What we need is the ball that joins a plastic steering arm to a model car's link, 100,000 a year. Datum: the arm's lower face, on the hole's axis, with up being into the arm.

The link's cup snaps over a 4.5 mm ball, and the ball's centre must be at -4.2. The cup swivels as the steering moves and pushes sideways with up to 28 N, in any direction. The arm is 4.9 mm thick here. Its hole is M2.5 x 0.45, plain for the first 0.9 mm, and the face round it is 7.2 mm across. A second hole, 2.5 mm across and 3 mm from this one's axis, breaks into that face. It has to be tightened and removed from below with a 1.5 mm hexagon key. Grit and wet grass are normal, and it mustn't rust or wear the cup.

The push acts 4.2 mm below the arm, so it tries to tip the stud: 28 x 4.2 = 118 N mm. A 5.2 mm flange rests on the arm and takes this over its edge, which leaves up to about 118 / 2.4 = 50 N of pull on the plastic thread, when the stud tips toward the second hole and that part of the edge is unsupported. Even if the 1.95 mm thread core took the whole moment, it would see about 160 MPa, which steel bears.

Free-cutting steel is turned from bar: shank and thread first, then the ball with the shank held in soft jaws. Nickel plating keeps rust off and gives the cup a smooth surface.

The neck is 2.5 mm, with 0.6 fillets where it meets ball and flange, so the cup can swivel. The shank is 5.3 mm long and uses all the thread in the arm. The key's socket is broached 1.8 mm into the ball's end, over a drilled chip room that ends inside the ball, short of the neck.

The part in FreeCAD (millimetres):

```python
"""Ball stud."""

import math

import FreeCAD as App
import Part
from FreeCAD import Vector

LEAD_IN = 0.3
STUD_THREAD = 2.5
STUD_SHANK = 5.3
FLANGE_D, FLANGE_T, STUD_NECK_D, BALL_D, BALL_DROP = 5.2, 0.9, 2.5, 4.5, 4.2
STUD_END, STUD_FILLET, STUD_KEY, STUD_KEY_DEPTH, STUD_DRILL_DEPTH = 6.5, 0.6, 1.5, 1.8, 2.4


def fillet_arc(centre, start, end):
    """The short arc of radius STUD_FILLET from start to end."""
    middle = centre + ((start - centre) + (end - centre)).normalize() * STUD_FILLET
    return Part.Arc(start, middle, end).toShape()


def stud_profile():
    """Half of the ball stud's section: x is the radius, z the height from the flange's seat."""
    neck = STUD_NECK_D / 2
    ball = BALL_D / 2
    x = neck + STUD_FILLET  # radius at which all the fillets are centred

    # fillets between the ball and the neck, below and above the ball
    rise = math.sqrt((ball + STUD_FILLET) ** 2 - x ** 2)
    share = ball / (ball + STUD_FILLET)
    low_neck = Vector(neck, 0, -BALL_DROP - rise)
    low_ball = Vector(x * share, 0, -BALL_DROP - rise * share)
    high_ball = Vector(x * share, 0, -BALL_DROP + rise * share)
    high_neck = Vector(neck, 0, -BALL_DROP + rise)

    # fillet between the neck and the flange's sloping underside
    slope = math.atan2(0.3, FLANGE_D / 2 - neck)
    setback = STUD_FILLET / math.tan((math.pi / 2 + slope) / 2)
    corner_z = -FLANGE_T - 0.3
    flange_neck = Vector(neck, 0, corner_z - setback)
    flange_under = Vector(neck + setback * math.cos(slope), 0, corner_z + setback * math.sin(slope))

    bottom = Part.makePolygon([Vector(0, 0, -STUD_END), Vector(neck, 0, -STUD_END), low_neck])
    top = Part.makePolygon([
        flange_under,
        Vector(FLANGE_D / 2, 0, -FLANGE_T),
        Vector(FLANGE_D / 2, 0, 0),
        Vector(STUD_THREAD / 2, 0, 0),
        Vector(STUD_THREAD / 2, 0, STUD_SHANK - LEAD_IN),
        Vector(STUD_THREAD / 2 - LEAD_IN, 0, STUD_SHANK),
        Vector(0, 0, STUD_SHANK),
        Vector(0, 0, -STUD_END),
    ])
    edges = bottom.Edges + [
        fillet_arc(Vector(x, 0, low_neck.z), low_neck, low_ball),
        Part.Arc(low_ball, Vector(ball, 0, -BALL_DROP), high_ball).toShape(),
        fillet_arc(Vector(x, 0, high_neck.z), high_ball, high_neck),
        Part.LineSegment(high_neck, flange_neck).toShape(),
        fillet_arc(Vector(x, 0, flange_neck.z), flange_neck, flange_under),
    ] + top.Edges
    return Part.Face(Part.Wire(edges))


stud = stud_profile().revolve(Vector(0, 0, 0), Vector(0, 0, 1), 360)

# socket for a 1.5 hexagon key
key_radius = STUD_KEY / 2 / math.cos(math.pi / 6)
corners = [Vector(key_radius * math.cos(i * math.pi / 3), key_radius * math.sin(i * math.pi / 3), -STUD_END)
           for i in range(6)]
socket = Part.Face(Part.makePolygon(corners + corners[:1])).extrude(Vector(0, 0, STUD_KEY_DEPTH))
stud = stud.cut(socket)

# chip room under the socket
stud = stud.cut(Part.makeCylinder(STUD_KEY / 2, STUD_DRILL_DEPTH, Vector(0, 0, -STUD_END)))
stud = stud.cut(Part.makeCone(STUD_KEY / 2, 0, 0.3 * STUD_KEY, Vector(0, 0, STUD_DRILL_DEPTH - STUD_END)))

result = stud.removeSplitter()
Part.show(result)
```
